This is the left half of the chest cover of a humanoid service robot, of which 20 are built a year. From the robot's upright waist axis at worktop height, with x to its left, y backward and z up, the half is glued to its mirror image at x = 0; it lies against a side plate 3 mm thick at x = 152, through which M3 × 8 screws enter at (y, z) = (−118, 238) and (−118, 296), and on a threaded boss of the belly whose face is at y = −130, at x = 143 and z = 200, for an M3 × 12 screw from the front. A shoulder cover begins 0.6 mm above a line through (x, z) = (0, 318), (33, 318), (50, 337), (137, 337) and (160, 308), wiring inside reaches forward to y = −140, and the cover may bulge to y = −215; it bears only knocks and wiping.

Twenty curved covers a year do not pay for a mould, so the half is printed in PA12, then glued, filled and painted with its twin. The wall is 3 mm. At its fullest the front reaches y = −193, well clear of the wiring.

A 3 mm edge is a poor glue joint. A rib 4 mm thick along x = 0 makes the glue face 10 mm deep.

The side screws need thread where the wall is thin, so two lugs 9 mm high run forward into the shell. They are 11 mm thick and hold heat-set inserts in holes 7.5 mm deep.

The front screw's head sits 7 mm in front of the belly's boss, which leaves 5 mm of the M3 × 12 in the thread. Its counterbore is opened sideways to the slanting facet, because a closed one would leave a feather edge there. The lower edge is an arch that leaves the belly in view.

The model, in CadQuery:

```python
"""Left chest."""

import cadquery as cq

CLEAR = {2: 2.2, 2.5: 2.9, 3: 3.4, 4: 4.5, 5: 5.5, 6: 6.6, 10: 11}
COUNTERBORE = {2: 4.2, 3: 6.2, 4: 8, 5: 9.5}
INSERT_D, INSERT_L = 4, 5  # M3 heat-set insert
BOSS = 9
CREASE_X = 136
FLANK_X = 152
JOINT_RIB, JOINT_RIB_DEEP = 4, 10  # the trunk's shells are printed in halves, then glued, filled and painted as one
TRUNK = {  # at each x, (y, z) up the front, over the top and down the back
    0: ([(-94, 40), (-152, 100), (-180, 160), (-193, 250), (-171, 337), (-161, 396)], [(-120, 426), (-60, 448), (0, 457), (50, 452), (80, 432)], [(102, 350), (107, 250), (100, 170)]),
    70: ([(-90, 40), (-148, 100), (-177, 160), (-190, 250), (-168, 337), (-159, 395)], [(-118, 423), (-60, 445), (0, 454), (50, 448), (80, 427)], [(102, 350), (107, 250), (100, 170)]),
    CREASE_X: ([(-80, 40), (-138, 100), (-168, 160), (-181, 250), (-159, 337), (-153, 392)], [(-112, 410), (-60, 427), (0, 433), (50, 426), (80, 402)], [(101, 345), (106, 250), (99, 170)]),
    FLANK_X: ([(-66, 40), (-104, 100), (-122, 160), (-130, 250), (-128, 330), (-118, 378)], [(-92, 402), (-50, 420), (0, 426), (48, 419), (78, 395)], [(100, 340), (104, 250), (97, 170)]),
}
YOKE_LINE = [(0, 318), (33, 318), (50, 337), (137, 337), (160, 308)]  # x, z
ARCH = [(160, 48), (86, 90, 60), (40, 207, 38), (0, 207)]
CHEST_INSERTS = [(-118, 238), (-118, 296)]
BIB_SCREW = (143, -130, 200)
BIB_SEAT = 7
X, Z = cq.Vector(1, 0, 0), cq.Vector(0, 0, 1)
FAR = 800


def trunk_ring(x, runs):
    front, top, back = [[cq.Vector(x, *p) for p in run] for run in runs]

    def spline(points):
        return cq.Edge.makeSpline(points, parameters=[float(k) for k in range(len(points))])

    return cq.Wire.assembleEdges(
        [spline(front), spline([front[-1], *top]), spline([top[-1], *back]), cq.Edge.makeLine(back[-1], front[0])]
    )


def inset(runs, wall, front_wall):
    """The same ring, moved inward."""
    points = [cq.Vector(*p) for run in runs for p in run]
    moved = []
    for k, point in enumerate(points):
        neighbours = points[max(k - 1, 0) : k + 2]
        normals = [(b - a).normalized().cross(Z) for a, b in zip(neighbours, neighbours[1:])]
        mitre = (normals[0] + normals[-1]) * (1 / (1 + normals[0].dot(normals[-1])))
        shift = front_wall - wall if k < len(runs[0]) else 0
        moved.append((point + mitre * wall + X * shift).toTuple()[:2])
    front, top = len(runs[0]), len(runs[0]) + len(runs[1])
    return moved[:front], moved[front:top], moved[top:]


def trunk(wall=0.0):
    """The body of yoke, chest and back, with a facet down its left side; with a wall, the room inside it."""
    rings = dict(TRUNK)
    if wall:
        rings = {
            x - wall * (x == CREASE_X) + (x == FLANK_X): inset(runs, wall, 4 * wall if x == FLANK_X else wall)
            for x, runs in TRUNK.items()
        }
    middle, side, crease, flank = rings
    body = cq.Solid.makeLoft([trunk_ring(x, rings[abs(x)]) for x in (-crease, -side, middle, side, crease)])
    facet = cq.Solid.makeLoft([trunk_ring(x, rings[x]) for x in (crease, flank)], True)
    return cq.Workplane(obj=body).union(cq.Workplane(obj=facet))


def ring_prism(x, runs, length):
    return cq.Workplane(obj=cq.Solid.extrudeLinear(trunk_ring(x, runs), [], X * length))


def trunk_room(inserts):
    """The room inside a shell's left half, less the rib along its glued joint and a lug for each insert."""
    rib = (
        cq.Workplane()
        .box(FAR + JOINT_RIB, 2 * FAR, FAR, centered=False)
        .translate((-FAR, -FAR, 0))
        .cut(ring_prism(-1, inset(TRUNK[0], JOINT_RIB_DEEP, JOINT_RIB_DEEP), JOINT_RIB + 2))
    )
    mouth = ring_prism(FLANK_X - 3, inset(TRUNK[FLANK_X], 4, 7), 5)  # blunts the facet's inner edge
    room = trunk(3).union(mouth).cut(rib)
    for y, z in inserts:
        lug = (
            cq.Workplane("YZ", origin=(FLANK_X - 11, y - 35, z))
            .rect(70 + BOSS, BOSS)
            .extrude(16)
            .edges("|X")
            .fillet(3)
        )
        room = room.cut(lug)
    return room


def make_left_chest():
    x, y, z = BIB_SCREW

    # the chest's outline from the front
    front = cq.Workplane("XZ", origin=(0, -70, 0)).polyline([p[:2] for p in YOKE_LINE + ARCH]).close().extrude(FAR - 70)
    for u, v, r in (p for p in ARCH if len(p) > 2):
        front = front.edges(cq.selectors.NearestToPointSelector((u, -(FAR + 70) / 2, v))).fillet(r)

    bib_boss = cq.Workplane("XZ", origin=BIB_SCREW).circle((BOSS + 2) / 2).extrude(60)
    chest = trunk().intersect(front).cut(trunk_room(CHEST_INSERTS).cut(bib_boss))

    inserts = (
        cq.Workplane("YZ", origin=(FLANK_X, 0, 0))
        .pushPoints(CHEST_INSERTS)
        .circle(INSERT_D / 2)
        .extrude(-(INSERT_L + 2.5))
    )
    screw = cq.Workplane("XZ", origin=BIB_SCREW).circle(CLEAR[3] / 2).extrude(60)
    counterbore = cq.Workplane("XZ", origin=(x, y - BIB_SEAT, z)).circle(COUNTERBORE[3] / 2).extrude(60 - BIB_SEAT)
    # opens the counterbore to the facet
    opening = (
        cq.Workplane()
        .box(FAR - x, FAR + y - BIB_SEAT, COUNTERBORE[3], centered=False)
        .translate((x, -FAR, z - COUNTERBORE[3] / 2))
    )
    return chest.cut(inserts).cut(screw).cut(counterbore).cut(opening)


result = make_left_chest()
```
